The fuse carrier of a 12 kV cutout is a wound glass tube, 28 mm outside. This part grips its upper end, gives the worker's stick something to hook, and carries a pivoting latch contact.

Datum: the tube's axis and upper rim; the latch is at the back.
- Latch pin: 3.7 mm, 58 mm behind the axis and 13 mm below the rim. The latch's two ears stand 16 mm apart and straddle this part.
- Armed, the latch's flat pad must rest on it 3 mm below the rim, square to the tube. A screw bush, 9.5 mm across, hangs 5.5 mm below the pad, 35 mm behind the axis, and must dip freely into this part.
- Tripped, the latch has turned 30 degrees backwards and must rest on a face 6.6 mm from the pin's centre, whose normal tilts 48 degrees back from the tube.
- Hook: up to 14 mm thick, entering from the side in front of the tube. It thrusts with 200 N towards the tube, pulls with up to 100 N, and lifts a carrier of under 1 kg.
- Pin load: about 70 N shut, twice that on opening.
- Outdoors, near hot fuse gas. Yearly need: 30,000.

Everything this part does lies in one plane through the tube, so a strip folded double can do it all. I stamp it from 2 mm S355, 32 mm high, form a trough in each half, fold it at the front and zinc-coat it.

Each trough wraps 100 degrees of the tube. The halves stand 11 mm apart and are open at the back, so a bolt 24 mm behind the axis can draw them together on the tube. Its holes are 6.5 mm squares: a carriage bolt can't turn in them, and one spanner is enough.

The latch's bush dips between the halves, with (11 - 9.5) / 2 = 0.75 mm on each side as drawn. The bolt takes some of that: if each half turns about the tube's axis, 1 mm less at the bolt is 35 / 24 = 1.46 mm less at the bush, which leaves only 0.04 mm in all. So a spacer on the bolt must stop the halves at 10.5 mm, which leaves 0.8 mm in all. Whether they then grip the tube firmly enough is still to be tried.

The eye is 17 mm, 3 mm over the thickest hook, and 32 mm in front of the axis. A 200 N thrust on both edges gives 200 / (2 x 2 x 14) = 3.6 MPa. A small scoop is cut in the top edge above it.

Outside, the halves measure 15 mm, which leaves 0.5 mm beside each ear of the latch. Their edges are the latch's stops: the flat top when armed, a sloping brow when tripped. That needs no extra piece.

CAD program (OpenSCAD, mm):

```openscad
// Upper clamp. The armed contact lies on its top edge, the tripped one on its brow.
// x counts forwards from the tube's axis. The solid's z = 0 is its lower edge, 35 mm below the tube's upper rim;
// upper_clamp_z and the heights in upper_bolt and latch count from the tube's lower end, 266 mm below that rim.

$fn = 96;

lean = 18;
tube_d = 28;
clamp_t = 2;
clamp_h = 32;
upper_gap = 11;
clamp_wrap = 100;
upper_clamp_z = 231;
upper_reach = 51;
eye_x = 32;
eye_d = 17;
upper_bolt = [-24, 243.5];
square_hole = 6.5;
latch = [-58, 253];
pin_hole = 4;
contact_t = 2.5;
contact_r = 2;
ear_play = 0.5;
arm_web_z = 8.5;
trip_angle = 30;
ear_lift = contact_r - sqrt(pow(contact_r, 2) - pow(contact_r - ear_play, 2));  // the clamps' edges stop in the bends of the ears

base = [0, upper_clamp_z];
normal = 90 + lean + trip_angle;
pivot = latch - base;
brow = polar(pivot, arm_web_z - contact_t / 2 - ear_lift, normal);

function polar(start, length, angle) = start + length * [cos(angle), sin(angle)];

function unit(v) = v / norm(v);

// The points of the arc of radius r that rounds corner p between its neighbours a and b.
function bend(a, p, b, r) =
    r == 0 ? [p] :
    let (
        u = unit(a - p),
        v = unit(b - p),
        half = acos(u * v) / 2,
        centre = p + unit(u + v) * r / sin(half),
        start = p + u * r / tan(half) - centre,
        from = atan2(start.y, start.x),
        turn = sign(cross(v, u)) * (180 - 2 * half),
        steps = ceil($fn * abs(turn) / 360)
    )
    [for (i = [0:steps]) polar(centre, r, from + turn * i / steps)];

// A face through corners [x, y, radius].
module outline(corners) {
    n = len(corners);
    points = [for (c = corners) [c[0], c[1]]];
    polygon([
        for (i = [0:n - 1])
            each bend(points[(i + n - 1) % n], points[i], points[(i + 1) % n], corners[i][2])
    ]);
}

// The section of a strip t thick, along a closed centre line through corners [x, y, radius].
module strip(t, corners) {
    difference() {
        offset(delta = t / 2) outline(corners);
        offset(delta = -t / 2) outline(corners);
    }
}

// A strip folded at reach, troughed for the tube, and cut to the cheek's outline; its bolt draws it shut.
module tube_clamp(gap, reach, pivot) {
    y = (gap + clamp_t) / 2;
    wrap = clamp_wrap / 2;
    crown = (tube_d + clamp_t) / 2 / cos(wrap);
    foot = (crown - y) / tan(wrap);
    bend_r = clamp_t + clamp_t / 2;
    side = [
        [2 * pivot.x, y, 0],  // beyond the cheek, which cuts the strip open here
        [-foot, y, bend_r],
        [0, crown, (tube_d + clamp_t) / 2],
        [foot, y, bend_r],
        [reach - clamp_t / 2, y, bend_r]
    ];
    other_side = [for (i = [len(side) - 1:-1:0]) [side[i][0], -side[i][1], side[i][2]]];

    intersection() {
        linear_extrude(clamp_h) strip(clamp_t, concat(side, other_side));
        rotate([90, 0, 0])
            linear_extrude(2 * tube_d, center = true)
                difference() {
                    children();
                    translate(pivot) circle(d = pin_hole);
                }
    }
}

module cheek() {
    difference() {
        outline([
            [upper_reach, 0, 0],
            [upper_reach, clamp_h, 0],
            [pivot.x + 9, clamp_h, 2],
            concat(polar(brow, 1.7, normal - 90), 3),
            concat(polar(brow, 13, normal + 90), 2),
            [-22, 0, 6]
        ]);
        translate([eye_x, clamp_h / 2]) circle(d = eye_d);  // for the hook stick
        translate([eye_x + 7, clamp_h + 3]) circle(6.5);
        translate(upper_bolt - base)
            offset(r = 0.5) square(square_hole - 2 * 0.5, center = true);
    }
}

tube_clamp(upper_gap, upper_reach, pivot) cheek();
```
